- Purpose: cover the weights and fixings of a pool cleaner's head, carry the collar above, and give the hanging float something to rest on.
- Datum: z up a tube that leans 45 degrees forward, from a point 24 mm above the floor.
- Tube: 56.2 mm across at z 96, narrowing upward by 0.6 degrees a side; shoulder 62 mm across at z 96. Above it a front key, 4 mm wide, reaches a radius of 30.2 mm. Two side catches, 5 mm wide and 1 mm high, start at about z 113 and must pass through.
- Collar: 87.6 mm across, stands at z 109. It is hollow and open below, with air holes in its top.
- Weights: out to 59 mm each side, 50 mm behind to 56 mm ahead of the vertical axis, from 32 mm above the floor up to 64 mm at 34 mm out and 43 mm at 59 mm out.
- Foot: top face 31.7 mm above the floor; must not be touched.
- Float: comes to rest about 55 mm behind the tube's axis.
- It must flood and drain by itself.
- Full sun, chlorine, knocks of 30 N. Yearly need: 30,000.

This part takes full sun and knocks, so it is moulded in UV-stabilised ASA with a 2.4 mm wall. A dome round the tube runs into a wide stepped skirt that covers the weights. The skirt ends 34 mm above the floor, 2.3 mm clear of the foot.

The flat deck at z 109 carries the collar. Under it a keyed sleeve reaches down to the shoulder at z 96, so the collar's load goes straight into the tube and not through the dome. The sleeve has 0.2 mm of play at its tight end, and its round bore widens downward by 0.6 degrees a side, as the tube does. Two cut-outs in it let the catches pass.

Air trapped under a dome would hold the head up, so two 4 mm holes pierce the deck at the rear, its highest side when leaning. They open into the hollow collar, whose own holes let the air out. All walls are drafted along the tube's axis, and the part leaves a mould parted at the skirt's edge. Two short, shallow grooves mark each front corner.

CAD program (FreeCAD, mm):

```python
"""Shroud."""

import math
import FreeCAD as App
import Part
from FreeCAD import Vector

LEAN = 45
CROSSING = 24
TUBE = App.Placement(Vector(0, 0, CROSSING), App.Rotation(Vector(1, 0, 0), LEAN - 90))
DRAFT_ANGLE = 0.6
DRAFT = math.tan(math.radians(DRAFT_ANGLE))
WALL = 2.4
PLAY = 0.2
BARREL_R = 27.3
JOURNAL_Z = 172.5
KEY_W = 4
KEY_R = 30.2
REST_Z = 96
CATCH_W = 5
CATCH_H = 0.8
CATCH_Z = 113
DECK_Z, SKIRT_Z = 109, 34
DOME = [(-36, 55.2, 1.5), (0, 54.2, 1.5), (36, 52.7, 1.5), (78, 48.7, 2.3), (DECK_Z, 43.6, 0)]  # z, radius, shift to the front
SKIRT = [(SKIRT_Z, 0, -73, (63, -58), 74, (64, 101), 114), (47, 3.5, -60, (49, -49), 61, (52, 87), 103), (55, 5, -34, (22, -26), 40, (35, 74), 95)]
SKIRT_STEP, SKIRT_CORNERS = 1.4, (20, 5)
GROOVES, GROOVE_R, GROOVE_DEPTH = [(0.66, 32, 88), (0.33, 56, 94)], 1.8, 0.7  # share of the skirt's height, from y, to y
DECK_AIR_D = 4
DECK_AIR_R = 36
REAR_AIR_ANGLES = (255, 285)
SPACE = 400  # larger than the part, for cutting it at a plane


def polar(radius, angle):
    return radius * math.cos(math.radians(angle)), radius * math.sin(math.radians(angle))


def level(height, tilt=0):
    """A plane at that height above the floor, in the tube's frame."""
    return TUBE.inverse() * App.Placement(Vector(0, 0, height), App.Rotation(Vector(1, 0, 0), tilt))


def barrel(z):
    """The outer radius of the tube, here called the barrel: it widens downward from z 172.5."""
    return BARREL_R + (JOURNAL_Z - z) * DRAFT


def rectangle(width, rear, front, z):
    """A level rectangle, centred in x, from rear to front in y."""
    x = width / 2
    return Part.makePolygon([Vector(-x, rear, z), Vector(x, rear, z), Vector(x, front, z), Vector(-x, front, z), Vector(-x, rear, z)])


def keyed(bottom, top, rooms):
    """The barrel's outline with its key, grown by a room at each end."""
    key = Part.makeLoft([rectangle(KEY_W + 2 * room, 0, KEY_R + room, z) for z, room in zip((bottom, top), rooms)], True, True)
    cone = Part.makeCone(barrel(top) + rooms[0], barrel(top) + rooms[1], top - bottom, Vector(0, 0, bottom))
    return key.fuse(cone).removeSplitter()


def keyed_bore(bottom, top):
    """The bore that slips over the barrel and its key."""
    return keyed(bottom, top, (PLAY + (top - bottom) * DRAFT, PLAY))


def keyed_sleeve(bottom, top, wall):
    """The outside of a sleeve round that bore, with that wall at its free end."""
    lean = (top - bottom) * DRAFT
    return keyed(bottom, top, (PLAY + wall + lean, PLAY + wall + 2 * lean))


def rounded_corner(first, second, corner, radius):
    """Start, middle and end of the arc that rounds the corner between two circles, from inside both."""
    r1, r2 = first.Radius - radius, second.Radius - radius
    direction = second.Center - first.Center
    distance = direction.Length
    direction.normalize()
    along = (distance**2 + r1**2 - r2**2) / (2 * distance)
    across = math.sqrt(r1**2 - along**2)
    foot = first.Center + direction * along
    offset = Vector(-direction.y, direction.x, 0) * across
    center = min((foot + offset, foot - offset), key=lambda p: (p - corner).Length)
    start = first.Center + (center - first.Center).normalize() * first.Radius
    end = second.Center + (center - second.Center).normalize() * second.Radius
    middle = center + (start + end - center * 2).normalize() * radius
    return start, middle, end


def skirt_outline(row, inset=0.0, drop=0.0):
    height, tilt, rear, rear_corner, side, front_corner, front = row
    a = Vector(rear_corner[0] - inset, rear_corner[1] + inset, 0)
    b = Vector(front_corner[0] - inset, front_corner[1] - inset, 0)
    rear_mid = Vector(0, rear + inset, 0)
    side_mid = Vector(side - inset, (a.y + b.y) / 2, 0)
    front_mid = Vector(0, front - inset, 0)

    def opposite(p):
        return Vector(-p.x, p.y, p.z)

    rear_circle = Part.Circle(opposite(a), rear_mid, a)
    side_circle = Part.Circle(a, side_mid, b)
    front_circle = Part.Circle(b, front_mid, opposite(b))
    a1, a2, a3 = rounded_corner(rear_circle, side_circle, a, SKIRT_CORNERS[0])
    b1, b2, b3 = rounded_corner(side_circle, front_circle, b, SKIRT_CORNERS[1])
    right = [(a1, a2, a3), (a3, side_mid, b1), (b1, b2, b3)]
    left = [tuple(opposite(p) for p in reversed(arc)) for arc in reversed(right)]
    arcs = [(opposite(a1), rear_mid, a1)] + right + [(b3, front_mid, opposite(b3))] + left
    plane = level(height - drop, tilt)
    return Part.Wire([Part.Arc(*[plane.multVec(p) for p in arc]).toShape() for arc in arcs])


def shroud_form(wall):
    """Dome and stepped skirt as one solid; with a wall, the room under them."""
    inset, drop = 0.75 * wall, 0.7 * wall
    circles = [Part.Wire([Part.makeCircle(radius - wall, Vector(0, shift, z))]) for z, radius, shift in DOME]
    dome = Part.makeLoft(circles, True, False, False, 8)
    above = Part.makeBox(SPACE, SPACE, SPACE, Vector(-SPACE / 2, -SPACE / 2, 0))
    dome = dome.common(above.transformed(level(SKIRT_Z + 3).toMatrix()))
    if wall:
        dome = dome.cut(Part.makeBox(SPACE, SPACE, SPACE, Vector(-SPACE / 2, -SPACE / 2, DECK_Z - wall)))
    lower = Part.makeLoft([skirt_outline(SKIRT[0], inset, drop), skirt_outline(SKIRT[1], inset, drop)], True, True)
    upper = Part.makeLoft([skirt_outline(SKIRT[1], inset + SKIRT_STEP, drop), skirt_outline(SKIRT[2], inset, drop)], True, True)
    return dome.fuse(lower).fuse(upper).removeSplitter()


def surface_point(solid, start, direction):
    """Where a line from outside first meets the solid, and the normal there."""
    inside = Part.makeLine(start, start + direction * 100).common(solid)
    point = min((v.Point for v in inside.Vertexes), key=lambda p: (p - start).Length)
    vertex = Part.Vertex(point)
    face = min(solid.Faces, key=lambda f: f.distToShape(vertex)[0])
    return point, face.normalAt(*face.Surface.parameter(point))


def make_shroud():
    floor = level(0)
    form = shroud_form(0)
    grooves = []
    for share, start, end in GROOVES:
        for side in (1, -1):
            path = []
            for y, depth in ((start, -0.2), ((start + end) / 2, GROOVE_DEPTH), (end, -0.2)):
                z = SKIRT_Z + share * (SKIRT[1][0] + y * math.tan(math.radians(SKIRT[1][1])) - SKIRT_Z)
                point, normal = surface_point(form, floor.multVec(Vector(side * 100, y, z)), Vector(-side, 0, 0))
                path.append(point + normal * (GROOVE_R - depth))
            line = Part.Arc(*path).toShape()
            circle = Part.makeCircle(GROOVE_R, path[0], line.tangentAt(line.FirstParameter))
            angle = math.degrees(line.LastParameter - line.FirstParameter)
            grooves.append(Part.Face(Part.Wire([circle])).revolve(line.Curve.Center, line.Curve.Axis, angle))
    shroud = form.cut(shroud_form(WALL))
    for groove in grooves:
        shroud = shroud.cut(groove)
    # Keyed sleeve, air holes, and ways past the tube's catches
    shroud = shroud.fuse(keyed_sleeve(REST_Z, DECK_Z - 1, WALL)).removeSplitter()
    for angle in REAR_AIR_ANGLES:
        shroud = shroud.cut(Part.makeCylinder(DECK_AIR_D / 2, 3 * WALL, Vector(*polar(DECK_AIR_R, angle), DECK_Z - 1.5 * WALL)))
    shroud = shroud.cut(keyed_bore(REST_Z - 1, DECK_Z + 1))
    catch_x, catch_y = barrel(CATCH_Z) + CATCH_H + 2 * PLAY, CATCH_W / 2 + 2 * PLAY
    ways = []
    for z in (DECK_Z, REST_Z):
        grow = (DECK_Z - z) * DRAFT
        ways.append(rectangle(2 * (catch_x + grow), -catch_y - grow, catch_y + grow, z))
    return shroud.cut(Part.makeLoft(ways, True, True)).removeSplitter()


result = make_shroud()
Part.show(result)
```
